- **Job:** the ring at one end of a snaffle bit. It joins a cheek strap and a rein to the mouthpieces and rests against the horse's cheek.
- **Hinge, whose axis is the datum:** four wire eyes sit side by side on it, in a stack 13 mm long. Each has a 6.3 mm bore and a 12.7 mm outside diameter, in 3.2 mm wire. They arrive open and are closed round the finished part.
- **Freedom:** the eyes turn freely, at least 90 degrees each way from straight, but may wander no more than 3 mm along the axis.
- **Straps:** two, each up to 19 mm wide, side by side opposite the hinge.
- **Size:** 60 to 80 mm overall.
- **Load:** 300 N from the rein, straight away from the hinge, without permanent set.
- **Surroundings:** saliva, rain, lips. Nothing may chip, and no edge may be sharp.
- **Quantity:** 6,000 a year.

The eyes must turn without travelling round the ring, so the hinge is a straight journal between two shoulders, in one piece with the hoop. At 5.5 mm it leaves 0.8 mm of play in the bores and can run as cast. The shoulders stand 15 mm apart, which gives the 13 mm stack 2 mm of end play. Their 11 mm diameter cannot enter a 6.3 mm bore, and their rims are rounded for the lips.

The hoop is 68 mm outside and 5 mm thick, with 58 mm clear for the straps. At 300 N it bends to about 0.318 × 300 × 31.5 / 12.3 = 245 MPa. That is too much for cast 304, so the ring is stainless 420, tempered to 30 HRC.

Investment casting makes journal and hoop together. All sections are round and part in the mid plane. Long flares take the hoop gradually up to the heavy shoulders, and 0.8 mm fillets ease the journal's roots.

CAD program (CadQuery, mm):

```python
"""Cheek ring. The journal lies along Y about the origin, the hoop toward -X."""

import math

import cadquery as cq

RING_OD = 68
HOOP_D = 5
HOOP_R = (RING_OD - HOOP_D) / 2
JOURNAL_OFFSET = 30  # from the hoop's centre
JOURNAL_D = 5.5  # under the eyes
SHOULDER_D = 11
SHOULDER_GAP = 15  # four eyes and 2 of end play
SHOULDER_RIM = 1
SHOULDER_FILLET = 0.8
FLARE_FOOT = [(0, SHOULDER_D), (1.5, 9.6)]  # distance from the rim, diameter
FLARE_END = 90
FLARE = [(26, 31.9, 7.6), (33, 32.2, 6.6), (40, 32.2, 6.1), (50, 32, 5.8), (60, 31.8, 5.5),
         (70, 31.6, 5.2), (80, HOOP_R, HOOP_D), (FLARE_END, HOOP_R, HOOP_D)]


def hoop_section(angle, radius):
    """The place of a section through the hoop."""
    c, s = math.cos(math.radians(angle)), math.sin(math.radians(angle))
    return cq.Plane(
        origin=(radius * c - JOURNAL_OFFSET, radius * s, 0), xDir=(c, s, 0), normal=(-s, c, 0)
    )


# Half the journal, and a shoulder with a rounded rim
neck = (
    cq.Workplane("XY")
    .lineTo(JOURNAL_D / 2, 0)
    .lineTo(JOURNAL_D / 2, SHOULDER_GAP / 2 - SHOULDER_FILLET)
    .tangentArcPoint((SHOULDER_FILLET, SHOULDER_FILLET))
    .lineTo(SHOULDER_D / 2 - SHOULDER_FILLET, SHOULDER_GAP / 2)
    .tangentArcPoint((SHOULDER_FILLET, SHOULDER_FILLET))
    .lineTo(SHOULDER_D / 2, SHOULDER_GAP / 2 + SHOULDER_RIM)
    .lineTo(0, SHOULDER_GAP / 2 + SHOULDER_RIM)
    .close()
    .revolve(360, (0, 0), (0, 1))
)

# The flare grows out of the rim
sections = []
for rise, d in FLARE_FOOT:
    foot = cq.Plane(
        origin=(0, SHOULDER_GAP / 2 + SHOULDER_RIM + rise, 0), xDir=(1, 0, 0), normal=(0, 1, 0)
    )
    sections.append(cq.Workplane(foot).circle(d / 2).val())
for angle, radius, d in FLARE:
    sections.append(cq.Workplane(hoop_section(angle, radius)).circle(d / 2).val())
flare = cq.Solid.makeLoft(sections)

# Plain hoop from flare to flare
hoop = (
    cq.Workplane(hoop_section(FLARE_END, HOOP_R))
    .circle(HOOP_D / 2)
    .revolve(360 - 2 * FLARE_END, (-HOOP_R, 0), (-HOOP_R, -1))
)

ring = neck.union(flare).mirror("XZ", union=True).union(hoop)

result = ring
```
